- Moving seat of three nested compression springs in a robot's balancer. A rod pulls it toward the springs.
- Datum: the outer spring's seat z 0, springs toward +z.
- Springs, outside and inside diameter, seat, greatest force: 220/178, z 0, 12.1 kN; 166/134, z 8, 7.7 kN; 122/97, z 16, 4.7 kN. Hot-coiled, so their diameters scatter.
- Rod: 27 mm stem, 40 mm shoulder at z 24, with a 2 mm fillet between them; M27 x 2 thread from z -16 to -52, for a nut 27 high and 41 across flats.
- It runs 222 mm in a greased 230 mm bore on a guide band, 10 wide and 1.5 thick. Metal must not touch the bore.
- Air must pass quickly.
- 60 needed each year.

The springs want three seats at three heights, so a stepped disc turned from S235 does it in one piece. Spigots of 174, 130 and 93 mm centre each spring from inside with 2 mm to spare a side, which takes up the scatter of hot coiling. Centring from outside as well could make a coil bind.

The steps also thicken the disc toward the rod, from 20 mm at the rim to 44. The nut behind takes all 24.5 kN. Bending is worst at the nut's edge, at roughly 37 MPa, so plain steel is enough.

The disc is 229 across, half a millimetre clear of the bore. A groove turned to 227 holds the guide band, which stands out past the metal and does the running. Six 12 mm holes on a 68 circle let the air through between the nut and the inner spring.

The model, in CadQuery:

```python
"""Piston."""

import cadquery as cq

CAN_SEAT = 230
SPRING_STEP = 8
SPRING_ROOM = 4
PISTON_T = 20
BAND_W, BAND_T, PISTON_VENTS, PISTON_VENT_D = 10, 1.5, (68, 6), 12  # the groove of the piston's guide band, and the holes by which air passes
SPRINGS = (21, 220), (16, 166), (12.5, 122)  # wire, d
ROD_THREAD = 27
ROD_ROOT = 2  # fillet under the rod's shoulder; the piston's section is chamfered by as much, so that its bore clears it

PISTON_NOSE = len(SPRINGS) * SPRING_STEP
PISTON_D, BAND_Z = CAN_SEAT - 1, -(PISTON_T + BAND_W) / 2

piston = cq.Workplane("XY").circle(PISTON_D / 2).extrude(-PISTON_T).edges("%CIRCLE").chamfer(ROD_ROOT)

# the spigots that centre the springs
for k, (wire, d) in enumerate(SPRINGS, 1):
    spigot = (
        cq.Workplane("XY")
        .circle((d - 2 * wire - SPRING_ROOM) / 2)
        .extrude(k * SPRING_STEP)
        .faces(">Z")
        .edges()
        .chamfer(ROD_ROOT)
    )
    piston = piston.union(spigot)

# the rod's bore
bore = cq.Workplane("XY", origin=(0, 0, -PISTON_T)).circle((ROD_THREAD + 0.5) / 2).extrude(PISTON_T + PISTON_NOSE)
piston = piston.cut(bore)
piston = piston.edges("%CIRCLE").edges(cq.selectors.RadiusNthSelector(0)).chamfer(ROD_ROOT)

# the guide band's groove
band = (
    cq.Workplane("XY", origin=(0, 0, BAND_Z))
    .circle(CAN_SEAT / 2)
    .circle(CAN_SEAT / 2 - BAND_T)
    .extrude(BAND_W)
)
piston = piston.cut(band)

# the vents
vent_circle, vent_count = PISTON_VENTS
vents = (
    cq.Workplane("XY", origin=(0, 0, PISTON_NOSE + 1))
    .polarArray(vent_circle / 2, 0, 360, vent_count)
    .circle(PISTON_VENT_D / 2)
    .extrude(-(PISTON_T + PISTON_NOSE + 2))
)
result = piston.cut(vents)
```
